One half of a hinged clamp bar grips soft tube while a 45° flare is rolled into its top with 1.04 kN. Positions run along the joint from the 9.52 mm tube. Tubes of 19.05, 15.88, 12.7, 9.52, 7.94 and 6.35 mm, perhaps 0.1 mm undersize, stand at −70.5, −43.5, −20, 0, 16.5 and 31 mm; their flares reach 24, 19.7, 16.6, 13.2, 11 and 9.1 mm. The closed pair slides in a 30.55 × 15.3 mm window. There a 118° screw point presses this half beside each tube, 6 mm above the underside, with 5 kN; an arrow reads 19.5 mm before the tube. At 64 mm the halves swing 15.5° on two Ø21/Ø15 mm cups (1.5 mm web, 2 mm rim), one flush below, one 4.5 mm under the top, with a Ø9 mm spacer between. A Ø5 mm pin is pressed across at −91 mm, and an M4 stop screw enters below at 95.5 mm, 11.5 mm out. 4,000 a year.

I mill it from 15 mm square C45 bar. The largest flare gets a 27.5 mm seat, which leaves 1.25 mm to the outer face, so the bar can't be much slimmer. All seats are 90° cones wider than their flares.

Each hole has its tube's radius, but its centre lies 0.125 mm beyond the joint. The pair therefore bites before it closes, also on undersize tube. Six grooves, 0.2 mm deep, help against slipping.

Ø7 mm dimples beside the holes centre the screw's point, and engraved lines meet the arrow. Ring grooves with 0.1 mm play take the hinge cups. From the hinge the tail is bevelled by 11°, which with an equal bevel opposite allows the swing.

The tube zone is induction hardened to 48 HRC. The zone ends before the cross pin's hole, so the pin is pressed into soft steel. Turned 45° ends, blackening and oil finish it.

CAD program (CadQuery, mm):

```python
"""Left half."""

from math import radians, tan
import cadquery as cq

BAR, BAR_Z, BAR_EDGE = 15, 7, 0.5
NOSE_Y, TAIL_Y, END_D, END_ANGLE = -96.5, 102, 11, 45
TUBES = [(-70.5, 19.05, 27.5), (-43.5, 15.88, 23), (-20, 12.7, 19.5)]  # place, inch tube, 90 degree seat for its SAE flare
TUBES += [(0, 9.52, 15), (16.5, 7.94, 12.5), (31, 6.35, 10.5)]  # the three small sizes
PINCH = 0.25  # the holes are round at their tubes' size while the halves stand so far apart; the seats, once they meet
GRIP_W, GRIP_DEPTH, GRIP_PITCH, GRIP_COUNT = 0.5, 0.2, 1.5, 6  # grooves that bite the tube
TICK_AHEAD, TICK_X, TICK_L, TICK_W = 19.5, -12.7, 2.6, 0.8
DIMPLE_D, POINT_SLOPE = 7, tan(radians(31))  # a drill's 118 degree point
CROSS_Y = -91
CROSS_D = 5
STOP_X = 11.5
STOP_Y = 95.5
STOP_D = 4
HINGE_Y, TAIL_ANGLE, HINGE_SINK, HINGE_PLAY, HINGE_FLOAT = 64, 11, 4.5, 0.1, 0.05
CUP_D = 21
CUP_BORE = 15
CUP_WEB = 1.5
CUP_RIM = 2
SPACER_D = 9
RECESS, GROOVE = CUP_WEB + HINGE_FLOAT, CUP_WEB + CUP_RIM + 2 * HINGE_PLAY
SCREW_Z = 13
FLARE = 45


def bar_half(side):
    """The half on the side of +x (1) or -x (-1), with its underside on z = 0."""
    play = 2 * HINGE_PLAY
    half = (
        cq.Workplane("XY", origin=(side * BAR / 2, (NOSE_Y + TAIL_Y) / 2, 0))
        .box(BAR, TAIL_Y - NOSE_Y, BAR, centered=(True, True, False))
        .edges("|Y")
        .fillet(BAR_EDGE)
    )
    run = (BAR - END_D / 2) * tan(radians(END_ANGLE))
    turned = (
        cq.Workplane("XY", origin=(side * BAR / 2, 0, BAR / 2))
        .polyline([(0, NOSE_Y), (END_D / 2, NOSE_Y), (BAR, NOSE_Y + run), (BAR, TAIL_Y - run), (END_D / 2, TAIL_Y), (0, TAIL_Y)])
        .close()
        .revolve(360, (0, 0, 0), (0, 1, 0))
    )
    half = half.intersect(turned)

    for y, tube, seat in TUBES:
        bore = cq.Workplane("XY", origin=(-side * PINCH / 2, y, 0))
        half = half.cut(bore.circle(tube / 2).extrude(BAR))
        half = half.cut(
            cq.Solid.makeCone(seat / 2, 0, seat / 2 / tan(radians(FLARE)), cq.Vector(0, y, BAR), cq.Vector(0, 0, -1))
        )
        for k in range(GRIP_COUNT):
            groove = (
                cq.Workplane("XY", origin=(-side * PINCH / 2, y, GRIP_PITCH * (k + 1) - GRIP_W / 2))
                .circle(tube / 2 + GRIP_DEPTH)
                .extrude(GRIP_W)
            )
            half = half.cut(groove)

    for z, inward, sink in ((0, 1, 0), (BAR, -1, HINGE_SINK)):
        face = cq.Workplane("XY", origin=(0, HINGE_Y, z))
        half = half.cut(face.circle((CUP_D + play) / 2).extrude(inward * (sink + RECESS)))
        face = cq.Workplane("XY", origin=(0, HINGE_Y, z))
        half = half.cut(
            face.circle(CUP_D / 2 + HINGE_PLAY).circle(CUP_BORE / 2 - HINGE_PLAY).extrude(inward * (sink + GROOVE))
        )
    half = half.cut(cq.Workplane("XY", origin=(0, HINGE_Y, 0)).circle((SPACER_D + play) / 2).extrude(BAR))

    spread = (TAIL_Y - HINGE_Y) * tan(radians(TAIL_ANGLE))
    half = half.cut(
        cq.Workplane("XY").polyline([(0, HINGE_Y), (spread, TAIL_Y), (-spread, TAIL_Y)]).close().extrude(BAR)
    )
    return half.cut(
        cq.Workplane("XY", origin=(side * STOP_X, STOP_Y, 0)).circle(STOP_D / 2).extrude(BAR)  # M4
    )


half = bar_half(-1)
half = half.cut(cq.Workplane("YZ", origin=(-BAR, CROSS_Y, BAR / 2)).circle(CROSS_D / 2).extrude(BAR))
for y, _, _ in TUBES:
    half = half.cut(
        cq.Solid.makeCone(
            DIMPLE_D / 2, 0, DIMPLE_D / 2 * POINT_SLOPE, cq.Vector(-BAR, y, SCREW_Z - BAR_Z), cq.Vector(1, 0, 0)
        )
    )
ticks = (
    cq.Workplane("XY", origin=(0, 0, BAR))
    .pushPoints([(TICK_X, y - TICK_AHEAD) for y, _, _ in TUBES])
    .slot2D(TICK_L + TICK_W, TICK_W)
    .extrude(-0.47 * TICK_W, taper=45)
)

result = half.cut(ticks)
```
